- Keeps rain off the charging socket of a removable battery worn outdoors. The wearer takes it off by hand to charge.
- Datum: middle of the pack's flat top, x along its width.
- The top measures 115.6 × 28.4 mm. The socket opens through it at x = 18.7.
- Each broad face of the pack has a groove, 80.6 long and centred on x, from 1.9 to 3.5 mm below the top and 0.6 deep.
- The pack stands 9 mm out of its bay; stay above the bay's rim.
- A release lip passes behind the pack and leaves at least 4.3 mm beside its upper 5 mm.
- Load: finger force and the shaking of a walk.
- 1,500 a year.

The part must stretch over the pack and come off by hand many times, so I mould it in silicone, as a shallow lid with 1 mm walls.

- The mouth is 115.3 × 28.1 mm, 0.3 under the pack each way, so the skirt grips all round.
- The skirt is 4.5 mm deep. It covers the grooves, which end at 3.5, and stays 4.5 mm clear of the bay's rim.
- Two beads, 80 mm long, snap into the grooves. Each has a ramp toward the mouth, so that it slides on, and a square face toward the roof, which resists lifting.
- The mould parts at the mouth. The rubber stretches off the core past its own beads, so no slides are needed. The walls lean by 0.6 deg.

The model, in FreeCAD:

```python
"""Battery cap. Z = 0 is the pack's top, and Z points down the pack; the middle of the top is at X = 0, Y = 16.85."""

import FreeCAD as App
import Part
from FreeCAD import Vector
from math import radians, sqrt, tan

PACK_HALF = 57.8
PACK_Z = (2.65, 31.05)


def outline(oblong, z=0.0):
    """A wire around an oblong (x0, x1, y0, y1, radius) with round corners."""
    x0, x1, y0, y1, r = oblong
    m = r * (1 - 1 / sqrt(2))
    stops = [
        (Vector(x0, y0 + r, z), Vector(x0 + m, y0 + m, z), Vector(x0 + r, y0, z)),
        (Vector(x1 - r, y0, z), Vector(x1 - m, y0 + m, z), Vector(x1, y0 + r, z)),
        (Vector(x1, y1 - r, z), Vector(x1 - m, y1 - m, z), Vector(x1 - r, y1, z)),
        (Vector(x0 + r, y1, z), Vector(x0 + m, y1 - m, z), Vector(x0, y1 - r, z)),
    ]
    edges = []
    for this, following in zip(stops, stops[1:] + stops[:1]):
        edges.append(Part.Arc(*this).toShape())
        edges.append(Part.LineSegment(this[-1], following[0]).toShape())
    return Part.Wire(edges)


def grown(oblong, by):
    """The oblong that lies so much further out."""
    x0, x1, y0, y1, radius = oblong
    return (x0 - by, x1 + by, y0 - by, y1 + by, max(radius + by, 0.3))


def prism(oblong, z0, z1, draft):
    """The outline at z0, raised or sunk to z1; with draft it narrows on the way."""
    narrowed = grown(oblong, -abs(z1 - z0) * tan(radians(draft)))
    return Part.makeLoft([outline(oblong, z0), outline(narrowed, z1)], True, True)


CAP_WALL, CAP_DEPTH, CAP_GRIP, BEAD, BEAD_SPAN = 1, 4.5, 0.15, 0.6, (2, 3.4)
CAP_MOUTH = (CAP_GRIP - PACK_HALF, PACK_HALF - CAP_GRIP, PACK_Z[0] + CAP_GRIP, PACK_Z[1] - CAP_GRIP, 0.5)

cap = prism(grown(CAP_MOUTH, CAP_WALL), CAP_DEPTH, -CAP_WALL, 0.6)
cap = cap.cut(prism(CAP_MOUTH, CAP_DEPTH, 0, 0.6))
for face, way in zip(PACK_Z, (1, -1)):  # two beads with ramps snap into the pack's grooves
    bead = [
        Vector(-40, face, BEAD_SPAN[0]),
        Vector(-40, face + way * BEAD, BEAD_SPAN[0]),
        Vector(-40, face + way * BEAD, BEAD_SPAN[0] + 0.5),
        Vector(-40, face, BEAD_SPAN[1]),
    ]
    cap = cap.fuse(Part.Face(Part.makePolygon(bead + bead[:1])).extrude(Vector(80, 0, 0)))

result = cap.removeSplitter()
Part.show(result)
```
